The motor of a laboratory shaker hangs with its shaft pointing down and gives 0.33 N·m at 2,000 rpm; its pulley must drive another of 200 mm pitch diameter at 500 rpm through a Z-section V-belt, 10 x 6 mm. Measured down from the motor's mounting face, the 10 mm shaft ends at 36 mm and has a flat, 4 mm from its axis, from 5 mm to the end; the belt's middle must lie at 27.35 mm, and the motor's bracket reaches down to 3 mm, with screw heads to 5.8 mm on a 64 mm circle. The yearly need is 600, and the pulley must come off the shaft again for service.

The speeds ask for a pitch diameter of 200 x 500 / 2,000 = 50 mm, which makes the rim 55 mm across. Its groove is 34°, narrower than a large pulley's, because a V-belt bent this tightly bulges at its inner side and its flanks grow steeper. I turn the pulley from C45 steel: every point of this small groove meets the belt 2,000 times a minute, and steel wears slowly.

An M5 set screw on the shaft's flat holds it and lets it come off again. The screw sits in a hub above the groove, where the belt doesn't cover it. The hub is 28 mm across, so a 10 mm screw that bears on the flat ends flush with its surface and nothing sticks out as it spins. It is 11 mm long and stops 4.3 mm below the motor's bracket.

CAD program (OpenSCAD, mm):

```openscad
// Motor pulley. z = 0 is the belt's middle, 27.35 mm below the motor's mounting face; z points up to the motor.

$fn = 96;

SMALL_PITCH = 50;
PULLEY_W = 18;
GROOVE_ANGLE = 34;
GROOVE = 9;
HUB_D = 28;
HUB_TOP = 20;
SET_SCREW_D = 5;
SET_SCREW_UP = 14.5;
MOTOR_SHAFT = 10;
eps = 0.01;

// The rim with its groove for a Z-section belt, from below.
function pulley_rim(pitch) =
    let (r = pitch / 2 + 2.5, floor_z = 5 - GROOVE * tan(GROOVE_ANGLE / 2))
    [
        [r, -PULLEY_W / 2],
        [r, -5],
        [r - GROOVE, -floor_z],
        [r - GROOVE, floor_z],
        [r, 5],
        [r, PULLEY_W / 2]
    ];

module pulley() {
    difference() {
        rotate_extrude()
            polygon(concat(
                [[MOTOR_SHAFT / 2, -PULLEY_W / 2]],
                pulley_rim(SMALL_PITCH),
                [
                    [HUB_D / 2, PULLEY_W / 2],
                    [HUB_D / 2, HUB_TOP],
                    [MOTOR_SHAFT / 2, HUB_TOP]
                ]
            ));

        // Set screw, through one side of the hub into the bore.
        translate([0, 0, SET_SCREW_UP])
            rotate([0, 90, 0])
                cylinder(d = SET_SCREW_D, h = HUB_D / 2 + eps);
    }
}

pulley();
```
